This cross member of a harvester head's frame carries both feed arms and one delimbing knife.

Datum: x from the middle, z up from the stem's contact line.
- Arm pins, 40 mm, at (±335, -90): up to 94 kN.
- Left knife's bronze bush, 48 mm outside, 40 mm bore, at (-270, -45): 73 kN from a limb at mid-blade. It needs grease from outside.
- A linkage pin with a 48 mm head is fitted through this plane at (-344, 10).
- Side plates, 10 mm, inner faces at ±124, slotted from the top down to z = 110.
- Deck underside at z = 206; belly plate z 8 to 20, out to ±140.
- Tilt brackets, x 160 to 185 on both sides, meet it between z = 186 and 206.
- Rubber stops stand on 54 mm square pads, centred at x = ±245, with their undersides at z = 138.
- Hoses run lengthwise between the side plates.

60 a year; mud, frost and shocks.

The bush decides the thickness. At 73 kN, a 20 mm plate loads the bronze with 73,000 / (40 × 20) = 91 MPa; a 12 mm plate would give 152 MPa. So it is 20 mm S355, laser-cut, with pivots bored in line after welding.

Horns of 46 mm radius surround the pivots. Round an arm pin 26 mm of metal remains, sheared at 94,000 / (2 × 26 × 20) = 90 MPa. A hole for an M8 × 1 nipple runs from the left horn's edge to the bush.

Slots from below up to z = 110 interlock with the side plates, which locates the frame before welding. The shoulders have level ledges at z = 138 for the rubber stops. On the left edge, a round bite of 52 mm diameter lets the linkage pin's head through. Between the side plates a 216 × 129 mm window passes hoses and saves weight.

The model, in build123d:

```python
"""Rear bulkhead, drawn flat: y is the height that the brief calls z, and z runs through the thickness."""

import math
from build123d import *

LEFT, RIGHT = SIDES = (-1, 1)
SLOT_PLAY = 0.2  # each side of a plate in its slot
BULKHEAD_T = 20
BRACKET_T = 25
SIDE_T = 10
SKID_T = 12
SIDE_X = 124  # inner face of a side plate
SKID_Z, SKID_HALF = 8, 140
BELLY_Z = SKID_Z + SKID_T
DECK_Z = 206
DECK_HALF = 160
CROSSING_Z = 110  # where the slots of side plates and bulkheads meet
BRACKET_X = DECK_HALF + BRACKET_T
HORN_R, HORN_NIPPLE_ANGLE = 46, -52
BUFFER_Z = 138
PIVOT_D = 40
BUSH_D = 48
PIN_D = 25
SMALL_PIN_D = 16
TIE_PIN_D = 30
KEPT = {SMALL_PIN_D: (32, 14.5), PIN_D: (42, 19.5), TIE_PIN_D: (48, 22)}
ARM_PIVOT = (-335, -90)
ARM_LEAN = 25
TIE_R = 100
TIE_ANGLES = {LEFT: 120, RIGHT: -30}
UPPER_PIVOT = (-270, -45)


def polar(r, angle, about=(0, 0)):
    return about[0] + r * math.cos(math.radians(angle)), about[1] + r * math.sin(math.radians(angle))


def turn(point, angle, about=(0, 0)):
    """A point given from `about`, turned round it."""
    return polar(math.hypot(*point), angle + math.degrees(math.atan2(point[1], point[0])), about)


def other_side(corners):
    return [(-x, *rest) for x, *rest in reversed(corners)]


def rounded_path(corners, closed=False):
    """Lines and arcs along corners (x, y) or (x, y, radius)."""
    points, stops = [Vector(c[0], c[1]) for c in corners], []
    for k, (corner, p) in enumerate(zip(corners, points)):
        if len(corner) < 3 or not corner[2] or not closed and k in (0, len(points) - 1):
            stops.append((p, None, p))
            continue
        back, on = (points[k - 1] - p).normalized(), (points[(k + 1) % len(points)] - p).normalized()
        half = math.radians(back.get_angle(on)) / 2
        reach = corner[2] / math.tan(half)
        stops.append((p + back * reach, p + (back + on).normalized() * corner[2] * (1 / math.sin(half) - 1), p + on * reach))
    edges = []
    for (start, middle, end), after in zip(stops, stops[1:] + [stops[0] if closed else None]):
        if middle is not None:
            edges.append(Edge.make_three_point_arc(start, middle, end))
        if after and (after[0] - end).length > 1e-6:
            edges.append(Edge.make_line(end, after[0]))
    return edges


def upright(edges):
    face = Face(Wire(edges))
    return face if face.normal_at().Z > 0 else -face


def outline(corners):
    """A polygon with rounded corners."""
    return upright(rounded_path(corners, closed=True))


def belt(circles):
    """The outline drawn tight, anticlockwise, round circles (x, y, r); a negative r is a hollow, none a sharp corner."""
    circles, spans, edges = [(*c, 0)[:3] for c in circles], [], []
    for (x0, y0, r0), (x1, y1, r1) in zip(circles, circles[1:] + circles[:1]):
        out = math.degrees(math.atan2(y1 - y0, x1 - x0) - math.acos((r0 - r1) / math.hypot(x1 - x0, y1 - y0)))
        spans.append((out, polar(r0, out, (x0, y0)), polar(r1, out, (x1, y1))))
    for (x, y, r), (before, _, start), (after, end, far) in zip(circles, spans[-1:] + spans, spans):
        if r:
            sweep = (after - before) % 360 if r > 0 else -((before - after) % 360)
            edges.append(Edge.make_three_point_arc(start, polar(r, before + sweep / 2, (x, y)), end))
        edges.append(Edge.make_line(end, far))
    return upright(edges)


def window(x0, x1, y0, y1, r=0):
    return outline([(x0, y0, r), (x1, y0, r), (x1, y1, r), (x0, y1, r)])


def cut_out(*faces):
    for face in faces:
        add(face, mode=Mode.SUBTRACT)


def holes(d, *places):
    with Locations(*places):
        Circle(d / 2, mode=Mode.SUBTRACT)


def rod(d, z0, z1, *places, on=Plane.XY, mode=Mode.ADD):
    """Round bosses along the normal of a plane."""
    for x, y in places or [(0, 0)]:
        add(Solid.make_cylinder(d / 2, abs(z1 - z0), Plane(on.from_local_coords((x, y, min(z0, z1))), on.x_dir, on.z_dir)), mode=mode)


def bore(d, z0, z1, *places, on=Plane.XY):
    rod(d, z0, z1, *places, on=on, mode=Mode.SUBTRACT)


TIE_PINS = {s: polar(TIE_R, TIE_ANGLES[s]) for s in SIDES}
TIE_ENDS = {s: (-s * turn(TIE_PINS[s], -ARM_LEAN, ARM_PIVOT)[0], turn(TIE_PINS[s], -ARM_LEAN, ARM_PIVOT)[1]) for s in SIDES}


def crossing_slots():
    return [window(x - SLOT_PLAY, x + SIDE_T + SLOT_PLAY, -20, CROSSING_Z) for x in (SIDE_X, -SIDE_X - SIDE_T)]


def bulkhead_outline(shoulder, *pivots):
    """Symmetric, with a horn round the pivots; shoulder runs from the deck down to the left horn."""
    left = [*shoulder, *[(*pivot, HORN_R) for pivot in pivots], (-SKID_HALF - SLOT_PLAY, SKID_Z), (-SKID_HALF - SLOT_PLAY, BELLY_Z)]
    return belt([*left, *other_side(left)])


def grease_way(side):
    """The plane, on the edge of a horn, from which an M8 x 1 hole runs in to the knife's bush."""
    (x, y), (dx, dy) = polar(HORN_R, HORN_NIPPLE_ANGLE, UPPER_PIVOT), polar(1, HORN_NIPPLE_ANGLE)
    return Plane((-side * x, y, BULKHEAD_T / 2), z_dir=(-side * dx, dy, 0))


def grease_holes(*sides):
    for side in sides:
        bore(8, 1, PIVOT_D / 2 - HORN_R, on=grease_way(side))


edge = BRACKET_X + 5
with BuildPart() as plate:
    with BuildSketch():
        add(bulkhead_outline([(-edge, DECK_Z), (-edge - 15, BUFFER_Z + 15, -15), (-262, BUFFER_Z - 15, 15)], ARM_PIVOT, UPPER_PIVOT))
        cut_out(*crossing_slots(), window(-108, 108, 65, 194, 20))
        holes(PIVOT_D, ARM_PIVOT, *other_side([ARM_PIVOT]))
        holes(BUSH_D, UPPER_PIVOT)
        holes(KEPT[TIE_PIN_D][0] + 4, TIE_ENDS[LEFT])  # lets the tie pin through
    extrude(amount=BULKHEAD_T)
    grease_holes(LEFT)

result = plate.part
```
